The two plastic pocket grips of a benchtop chiller must together bear four times its weight: fingers then press up with 770 N inside each, about 10 mm behind the panel, and the grip tries to tip out of its opening. A clamp behind each panel, 3,000 a year, has to hold it in. Measured from the opening's centre on the outer face of the 1.2 mm panel, the opening is 29 high, the grip's flange outside is 35 high, its pocket behind is 28.5 high and 22 deep, and two bosses for 3.5 mm tapping screws end 31 mm behind the face, 28 mm to each side and 7.5 mm up; the space is dry but may be humid.

Tipping is resisted by a couple: the grip's flange presses on the panel below the opening, and this clamp presses from inside above it, 33 mm away. The force is 770 x 10 / 33 = 233 N.

The clamp is a channel 80 mm long, cut and folded from galvanised steel. Its legs stand 32 mm apart inside. They clear the pocket by 1.75 mm on each side and land 1.5 mm outside the opening's edges, opposite the grip's flange, so the panel is pinched and not bent.

The web lies 31.3 mm behind the panel's face, 0.3 mm beyond the bosses. The legs therefore touch first, and tightening the screws draws the grip's flange against the panel.

At the screws the upper leg bends the web with 233 x 9.5 = 2,200 N·mm. In 1.9 mm sheet, less two 4 mm holes, that gives 2,200 / (72 x 1.9² / 6) = 51 MPa; in 1.2 mm it would be about 130.

The model, in build123d:

```python
"""Handle clamp. The origin is the opening's centre on the panel's outer face; y points up and z out of the cabinet."""

from build123d import *

SIDES = (-1, 1)
T, PLATE = 1.21, 1.9  # 18 and 14 gauge steel; each bends with an inside radius of its thickness
CLEAR = 5
HANDLE_DEPTH = 22
BOSS_H = 9
BOSSES = [(s * 28, 7.5) for s in SIDES]
CLAMP, CLAMP_DEPTH = (80, 32), HANDLE_DEPTH + BOSS_H + 0.3  # the handle's clamp meets the panel before it meets the bosses


def pierce(seats, d=CLEAR, reach=5):
    with Locations(*seats):
        Cylinder(d / 2, 2 * reach, mode=Mode.SUBTRACT)


def strip(plane, points, width, t=T, r=T):
    """A bent strip, by the corners of its middle line on plane."""
    with BuildPart() as bent:
        with BuildSketch(plane):
            with BuildLine():
                FilletPolyline(*points, radius=r + t / 2)
            trace(line_width=t)
        extrude(amount=width / 2, both=True)
    return bent.part


leg, web = (CLAMP[1] + PLATE) / 2, -CLAMP_DEPTH - PLATE / 2
with BuildPart() as clamp:
    add(strip(Plane.YZ, [(-leg, -T), (-leg, web), (leg, web), (leg, -T)], CLAMP[0], PLATE, PLATE))
    pierce([Pos(x, y, web) for x, y in BOSSES], 4)

result = clamp.part
```
